Folding arm of a small quadcopter, carrying one motor and rotor. This hand folds anticlockwise. 200,000 a year.

Datum: rotor axis, x outward, heights from the lower lug's face.

- Fold: upright journal at x = -35.5, 7.2 mm at the top and 7.7 mm at its foot, between faces 9.0 mm apart. The open stop is 3.5 mm inboard of it. Travel 128° or 135°.
- Detent: a sprung ridge 0.9 mm high in the lower face, 6.7 mm from the journal's axis, holds both ends of travel. It stands 131° anticlockwise from the open arm; for 135° of travel it is widened to reach from 131° to 138°.
- Motor: can 7 by 20 mm, at x = -11.2, lower end at -2.6. It needs air.
- Bushes 4 by 2 mm, outer faces at -1.5 and 16.3.
- Cover below: meets the arm at -2.7, with 1.4 mm screws at (10.2, ±7.5), and at 1.5, with one at (-19, 0).
- Guard plug, 8.4 by 3.6 mm, 4.5 mm up, turned 6° clockwise about x = 3.
- Two 0.8 mm leads leave upward beside the journal.
- Landing: 12 N upward at x = 16.3.

One ABS moulding joins the fold ring, a channel and the motor pod, so the gears' centre distance depends on a single mould. Walls are about 1 mm, but 1.7 mm round the rotor's shaft and up to 2.4 mm at the turret's foot. The bosses for the cover's screws are solid above their 4 mm pilots, and over 3 mm thick. Sink marks may show at the turret's foot, and more so where the front two bosses meet the pod's wall.

The ring is 14.4 mm across and 8.8 mm high, with 0.1 mm of play at each face. Its bore follows the journal's taper, 0.1 mm clear all round, and notches below take the ridge.

The channel is about 14 mm wide, 7.4 mm deep and open below for the leads. Beside the ring the landing gives 12 × 44.6 = 535 N mm, about 20 MPa at the channel's open edges, half of ABS's yield. The leads rise through a keyhole, 1.5 by 1.4 mm, which does not wedge them: askew, their centres have 0.92 mm of room and need only 0.8 mm. A drop of hot-melt glue in the channel must hold them, or folding pulls at the motor.

Motor and bushes sit on thin ribs that yield by 0.05 mm each, 0.1 mm on the diameter, so their bores need no exact fit. Four slots in the turret let air past the can. The guard's slot runs sideways and takes the mould's one side core.

The part in build123d (millimetres):

```python
"""Arm A. The lower lug's face, from which the brief counts heights, is at z = 21 (SEAM_Z) here."""

import math
from functools import cache
from build123d import *

WALL = 1.0
RIB = 1.0
DRAFT = 0.8  # degrees
SHUT_OFF = 3  # degrees, on the edges of windows, where the mould's halves shut on each other
PLAY = 0.1  # a side, between moulded faces
FIT = 2 * PLAY
CRUSH = 0.1
BUSH_RIB_W = 0.3
SMALL_SCREW = (1.4, 4)
SMALL_PILOT = 1.1
SMALL_BOSS = 3.2
ARM = 35.5  # pivot to rotor
FRONT_FOLD, REAR_FOLD = 128, 135
SEAM_Z = 21
LUG_JAW_Z = 30
STOP_U = -3.5  # at the seam
RING_DRAFT = 1.5  # degrees, on the thin cores of the arm and on its journal
JOURNAL_D = 7.2
RING_WEBS = (100, 180, 260)  # between the arm's ring and its sleeve
DETENT_R, DETENT_ANGLE, DETENT_HIGH, DETENT_FLANK, DETENT_TOP, DETENT_LENGTH, DETENT_PRELOAD = 6.7, 131, 0.9, 35, 0.5, 1.6, 0.4
LEAD_GRIP, KEYHOLE_ANGLE, KEYHOLE_R, KEYHOLE_NECK = 1.5, -3, (4.8, 6.2), 1
RING_R, SHOULDER_Y, BEAM_HALF, BEAM_Z, BEAM_EDGE = 7.2, 7.8, 6.9, 22.5, 1.3
ROOT_Z, ARM_TOP_Z = SEAM_Z + PLAY, LUG_JAW_Z - PLAY
POD_SEAM_Z, POD_TOP_Z = 18.3, 37
POD = [(POD_SEAM_Z, 3, 14.5, 12.5), (27.8, 3, 14.3, 12.3), (POD_TOP_Z, 1.8, 10.4, 10)]
POD_BLEND, COLLAR = 3, (7.2, 5.3, 0.8)  # the collar round the rotor's stem: outside, bore, height
TURRET_TOP_Z, TURRET_R, TURRET_TOP_R, TURRET_NECK = 40.4, 6.5, 4.9, 1.3
TURRET_SLOTS, TURRET_SLOT_W, TURRET_SLOT_Z = (80, 137, -137, -80), 1.7, 34.3
POD_VENTS, POD_VENT_R, POD_VENT_SIZE = (-110, -55, 0, 55, 110), 6.6, (2.2, 2.8)
LEAD_WAY = 2.6
POD_SCREW, TAIL_SCREW_X = (10.2, 7.5), -19
MODULE = 0.4
PINION_TEETH = 9
WHEEL_TEETH = 47
MOTOR_X = -MODULE * (PINION_TEETH + WHEEL_TEETH) / 2
MOTOR_D = 7
MOTOR_L = 20
MOTOR_Z = 18.4
MOTOR_RIBS = (58, 180, -58)
MOTOR_RIB_W = 0.4
MOTOR_GRIP = 0.1
BUSH_D = 4
BUSH_L = 2
BUSH_PROUD = 0.3
TUBE_Z, TUBE_D, TUBE_BORE = 19.8, 6.2, 2.8
GUARD_Z = 25.5
GUARD_TURN = 6
PLUG_HALF = 4.2
PLUG_H = 3.6
KEEL = (1.4, 1.1)
CATCH_X = 8.8
CATCH_Y = (-7, 8)
CATCH_SILL = 2.2
SLOPE, SHUT_SLOPE = (math.tan(math.radians(angle)) for angle in (DRAFT, SHUT_OFF))


def both_sides(half):
    return [*half, *((-x, y) for x, y in reversed(half))]


def inset(points, by):
    """An anticlockwise polygon with each side moved inward."""
    moved = []
    for before, here, after in zip([points[-1], *points], points, [*points[1:], points[0]]):
        a, b = (Vector(p[1] - q[1], q[0] - p[0]).normalized() for p, q in ((before, here), (here, after)))
        corner = Vector(here) + (a + b) * (by / (1 + a.dot(b)))
        moved.append((corner.X, corner.Y))
    return moved


def stack(*levels):
    """A faceted solid through polygons, each given as (z, points), or with a radius for its two front corners."""
    with BuildPart() as solid:
        for z, points, *radius in levels:
            with BuildSketch(Plane.XY.offset(z)) as level:
                Polygon(*points, align=None)
                if radius:
                    fillet(level.vertices().sort_by(Axis.Y)[:2], *radius)
        loft(ruled=True)
    return solid.part


def drafted(points, narrow_z, wide_z, slope=SLOPE):
    """A prism that has the given outline at narrow_z and grows by the draft toward wide_z."""
    return stack((narrow_z, points), (wide_z, inset(points, -abs(wide_z - narrow_z) * slope)))


def block(x0, x1, y0, y1, narrow_z, wide_z, slope=SLOPE):
    (x0, x1), (y0, y1) = sorted((x0, x1)), sorted((y0, y1))
    return drafted([(x0, y0), (x1, y0), (x1, y1), (x0, y1)], narrow_z, wide_z, slope)


def peg(d, narrow_z, wide_z, at=(0, 0), draft=DRAFT):
    """A drafted boss or core pin."""
    length = abs(wide_z - narrow_z)
    return Solid.make_cone(d / 2, d / 2 + length * math.tan(math.radians(draft)), length, Plane((*at, narrow_z), z_dir=(0, 0, wide_z - narrow_z)))


def rod(d, z0, z1, at=(0, 0)):
    return Solid.make_cylinder(d / 2, z1 - z0, Plane((*at, z0)))


def stadium(x0, x1, *levels):
    """A round-ended bar from x0 to x1 through levels of (z, radius)."""
    with BuildPart() as solid:
        for z, radius in levels:
            with BuildSketch(Plane.XY.offset(z)), Locations(((x0 + x1) / 2, 0)):
                SlotCenterToCenter(abs(x1 - x0), 2 * radius)
        loft(ruled=True)
    return solid.part


def ovals(rows, wall=0.0, lift=0.0):
    with BuildPart() as solid:
        for z, x, a, b in rows:
            with BuildSketch(Plane.XY.offset(z + lift)), Locations((x, 0)):
                Ellipse(a - wall, b - wall)
        loft(ruled=True)
    return solid.part


def crush_ribs(inner_r, outer_r, width, z0, z1):
    """Six upright ribs round the axis."""
    with BuildPart() as ribs:
        with BuildSketch(Plane.XY.offset(z0)):
            with PolarLocations(0, 3):
                Rectangle(3 * outer_r, width)
            Circle(outer_r, mode=Mode.INTERSECT)
            Circle(inner_r, mode=Mode.SUBTRACT)
        extrude(amount=z1 - z0)
    return ribs.solids()


def ridge(angles, foot, top, high, length):
    """The detent's ridge or a notch for it. Its two flanks lie along the radii at angles, set off anticlockwise by foot and top."""
    def outline(offsets):
        corners = [Vector(DETENT_R + end * length / 2, offsets[k]).rotate(Axis.Z, angles[k]) for k, end in ((0, -1), (0, 1), (1, 1), (1, -1))]
        return [(point.X, point.Y) for point in corners]
    return stack((SEAM_Z, outline(foot)), (SEAM_Z + high, outline(top)))


def ridge_angles(which, turned=0):
    """The rear ridge is wider by what the rear arm folds further, so that one notch holds either arm on its stop."""
    return DETENT_ANGLE - turned, DETENT_ANGLE - turned + (REAR_FOLD - FRONT_FOLD if which == "rear" else 0)


def flank(high):
    """Half the ridge's width at that height."""
    return DETENT_TOP / 2 + (DETENT_HIGH - high) / math.tan(math.radians(DETENT_FLANK))


def detent_notches():
    """In the ring, for open and for folded: one edge of each rests on the ridge's flank, and presses the arm on its stop."""
    edge, free, size = flank(PLAY + DETENT_PRELOAD), flank(0) + FIT, (DETENT_HIGH + FIT, DETENT_LENGTH + 0.6)
    return [ridge(ridge_angles("rear"), (-edge, free), (0.1 - edge, free - 0.1), *size), ridge(ridge_angles("rear", REAR_FOLD), (-free, edge), (0.1 - free, edge - 0.1), *size)]


def beam(wall):
    """The arm from its ring to the pod; with a wall, the channel in it."""
    with BuildPart() as solid:
        for z, less in ((ROOT_Z - wall, wall), (ARM_TOP_Z - BEAM_EDGE - wall / 2, wall + 0.18), (ARM_TOP_Z - wall, BEAM_EDGE + 0.18 + wall / 2)):
            r, stop = RING_R - less, STOP_U + wall + (z - ROOT_Z + wall) * SHUT_SLOPE
            heel = (stop - ARM, -math.sqrt(r * r - stop * stop))
            with BuildSketch(Plane.XY.offset(z)):
                with BuildLine():
                    Polyline(heel, (stop - ARM, less - SHOULDER_Y), (-5, less - BEAM_HALF), (-5, BEAM_HALF - less), (-ARM, r))
                    ThreePointArc((-ARM, r), (-ARM - r, 0), heel)
                make_face()
        loft(ruled=True)
    return solid.part


def pod_room(wall):
    (z0, *seam), (z1, *waist), (z2, x, a, b) = POD
    return ovals([(z0 - 1, *seam), (z1 - 0.2 * wall, *waist), (z2 - wall, x, a + 0.35 * wall, b + 0.2 * wall)], wall)


def guard_place(hand="A"):
    return Pos(POD[0][1], 0) * Rot(0, 0, GUARD_TURN if hand == "B" else -GUARD_TURN) * Pos(-POD[0][1], 0)


def plug_lean(x):
    """The slot's draft, which the plug follows above and below so that it cannot tip."""
    return (x - CATCH_X - 2) * SLOPE


def guard_slot():
    """Through the pod's wall and the catch wall behind it, with the keel hanging in from above."""
    with BuildPart() as slot:
        for x in (CATCH_X - 0.5, CATCH_X + 22):
            lean = plug_lean(x)
            half, high, keel = PLUG_HALF + PLAY + lean, (PLUG_H + PLAY) / 2 + lean, KEEL[0] / 2 - lean
            with BuildSketch(Plane.YZ.offset(x)), Locations((0, GUARD_Z)):
                Polygon(*both_sides([(half, -high), (half, high), (keel, high), (keel, high - KEEL[1])]), align=None)
        loft()
    return guard_place() * slot.part


def keyhole():
    """The leads' way from the channel to the ring's top. The plug is passed up the bore, and the leads are drawn back through the neck."""
    half, (inner, outer) = LEAD_GRIP / 2, KEYHOLE_R
    with BuildPart() as way:
        add(block(inner, outer, -half, half, ARM_TOP_Z, ROOT_Z - 1))
        add(block(outer - 0.5, RING_R + 1, -half, half, ARM_TOP_Z, ROOT_Z - 1) & rod(4 * RING_R, 0, ARM_TOP_Z - WALL))
        add(block(0, inner + 0.5, -KEYHOLE_NECK / 2, KEYHOLE_NECK / 2, ARM_TOP_Z, ROOT_Z - 1))
    return Pos(-ARM, 0) * Rot(0, 0, KEYHOLE_ANGLE) * way.part


def pod_screws():
    return [(POD_SCREW[0], POD_SCREW[1], POD_SEAM_Z), (POD_SCREW[0], -POD_SCREW[1], POD_SEAM_Z), (TAIL_SCREW_X, 0, BEAM_Z)]


def under_beam():
    return block(4 - ARM, -5, -SHOULDER_Y, SHOULDER_Y, BEAM_Z, POD_SEAM_Z - 1, SHUT_SLOPE) - peg(2 * RING_R - 0.3, POD_SEAM_Z - 2, BEAM_Z + 1, (-ARM, 0))


def cup_gap():
    """Where the pod's wall gives way to the cover's cup and to the leads."""
    return block(MOTOR_X - 4, MOTOR_X + 4, WALL - BEAM_HALF, BEAM_HALF - WALL, BEAM_Z, POD_SEAM_Z - 1)


def motor_room():
    """The motor's bore, which leans more behind the turret's slots, and the way for its leads toward the pod."""
    top, at = TURRET_TOP_Z - RIB, (MOTOR_X, 0)
    bore = peg(MOTOR_D, top, TURRET_SLOT_Z, at, SHUT_OFF) + peg(MOTOR_D + 2 * (top - TURRET_SLOT_Z) * SHUT_SLOPE, TURRET_SLOT_Z, POD_SEAM_Z - 1, at)
    return [bore, block(MOTOR_X, MOTOR_X + MOTOR_D / 2 + 1.6, -LEAD_WAY / 2, LEAD_WAY / 2, top, POD_SEAM_Z - 1)]


@cache
def make_arm_a():
    """Folds anticlockwise: front left and rear right."""
    pivot = (-ARM, 0)
    with BuildPart() as turret:
        add(stadium(MOTOR_X, MOTOR_X + TURRET_NECK, (POD[1][0] + 0.3, TURRET_R), (TURRET_TOP_Z, TURRET_TOP_R)))
        fillet(turret.edges().group_by(Axis.Z)[-1], 0.5)
    with BuildPart() as room:
        add([beam(WALL), pod_room(WALL)])
        add(peg(2 * RING_R, ROOT_Z - 2, LUG_JAW_Z, pivot) - peg(2 * (RING_R - WALL) - 0.6, LUG_JAW_Z, ROOT_Z - 2, pivot, RING_DRAFT), mode=Mode.SUBTRACT)
        add([peg(JOURNAL_D + 0.5 + 2 * RIB, ROOT_Z, LUG_JAW_Z, pivot, RING_DRAFT), peg(MOTOR_D + 0.7 + 2 * RIB, BEAM_Z, TURRET_TOP_Z, (MOTOR_X, 0), RING_DRAFT), peg(TUBE_D, TUBE_Z, POD_TOP_Z)], mode=Mode.SUBTRACT)
        add([Pos(pivot) * Rot(0, 0, angle) * block(JOURNAL_D / 2 + 0.75, RING_R - 0.5, -RIB / 2, RIB / 2, BEAM_Z, LUG_JAW_Z) for angle in RING_WEBS], mode=Mode.SUBTRACT)
        add(peg(SMALL_BOSS, BEAM_Z, LUG_JAW_Z, (TAIL_SCREW_X, 0)), mode=Mode.SUBTRACT)
        for side in (1, -1):
            add(Pos(POD_SCREW[0], side * POD_SCREW[1]) * Rot(0, 0, side * 52) * stadium(0, 3, (POD_SEAM_Z, SMALL_BOSS / 2), (POD_TOP_Z, SMALL_BOSS / 2 + 0.25)), mode=Mode.SUBTRACT)
        add(guard_place() * block(CATCH_X, CATCH_X + RIB, *CATCH_Y, GUARD_Z - PLUG_H / 2 - CATCH_SILL, POD_TOP_Z), mode=Mode.SUBTRACT)  # the guard's catch wall and keel
        add(guard_place() * block(CATCH_X + 0.5, 20, -KEEL[0] / 2 - PLAY, KEEL[0] / 2 + PLAY, GUARD_Z, POD_TOP_Z), mode=Mode.SUBTRACT)
    with BuildPart() as outside:
        add(ovals(POD))
        fillet(outside.edges().filter_by_position(Axis.Z, POD[1][0] - 0.1, POD[1][0] + 0.1), POD_BLEND)
        fillet(outside.edges().sort_by(Axis.Z)[-1], 0.6)
        add([beam(0) - under_beam(), turret.part, peg(2 * RING_R - 0.6, ARM_TOP_Z, ARM_TOP_Z - 2, pivot)])
        add(rod(COLLAR[0], POD_TOP_Z, POD_TOP_Z + COLLAR[2]) - rod(COLLAR[1], POD_TOP_Z, POD_TOP_Z + 2))
    with BuildPart() as arm:
        add(outside.part)
        add([room.part, *motor_room(), guard_slot(), cup_gap()], mode=Mode.SUBTRACT)
        crush_rib = block(MOTOR_D / 2 - 0.3, MOTOR_D / 2 + 0.7, -MOTOR_RIB_W / 2, MOTOR_RIB_W / 2, BEAM_Z, TURRET_TOP_Z - RIB) - rod(MOTOR_D - MOTOR_GRIP, 0, TURRET_TOP_Z)
        add([Pos(MOTOR_X, 0) * Rot(0, 0, angle) * crush_rib for angle in MOTOR_RIBS])  # they grip the motor
        add(block(MOTOR_X - MOTOR_D / 2 - 0.3, MOTOR_X - MOTOR_D / 2 + 1, -RIB, RIB, MOTOR_Z + MOTOR_L, TURRET_TOP_Z - RIB))  # stops the motor
        add([peg(JOURNAL_D + FIT, ARM_TOP_Z, ROOT_Z - 1, pivot, RING_DRAFT), keyhole()], mode=Mode.SUBTRACT)
        add([Pos(pivot) * notch for notch in detent_notches()], mode=Mode.SUBTRACT)
        deep, inner_r = BUSH_L - BUSH_PROUD, (BUSH_D - CRUSH) / 2
        add([rod(BUSH_D + FIT, TUBE_Z - 1, TUBE_Z + deep), rod(BUSH_D + FIT, POD_TOP_Z - deep, POD_TOP_Z + 1), peg(TUBE_BORE, TUBE_Z + deep - 0.1, POD_TOP_Z)], mode=Mode.SUBTRACT)
        add([*crush_ribs(inner_r, inner_r + 0.5, BUSH_RIB_W, TUBE_Z + 0.3, TUBE_Z + deep), *crush_ribs(inner_r, inner_r + 0.5, BUSH_RIB_W, POD_TOP_Z - deep, POD_TOP_Z - 0.3)])
        add([peg(SMALL_PILOT - 0.1, z + SMALL_SCREW[1], z - 1, (x, y), RING_DRAFT) for x, y, z in pod_screws()], mode=Mode.SUBTRACT)
        for angle in TURRET_SLOTS:
            add(Pos(MOTOR_X, 0) * Rot(0, 0, angle) * block(MOTOR_D / 2 - 0.3, TURRET_R, -TURRET_SLOT_W / 2, TURRET_SLOT_W / 2, TURRET_SLOT_Z, TURRET_TOP_Z + 1), mode=Mode.SUBTRACT)
        with BuildSketch(Plane.XY.offset(POD_TOP_Z - WALL - 0.3)):
            with Locations(*(Pos(POD[2][1] / 2, 0) * Rot(0, 0, angle) * Pos(POD_VENT_R, 0) for angle in POD_VENTS)):
                RectangleRounded(*POD_VENT_SIZE, 0.5)
        extrude(amount=2, mode=Mode.SUBTRACT)
    return arm.part


result = make_arm_a()
```
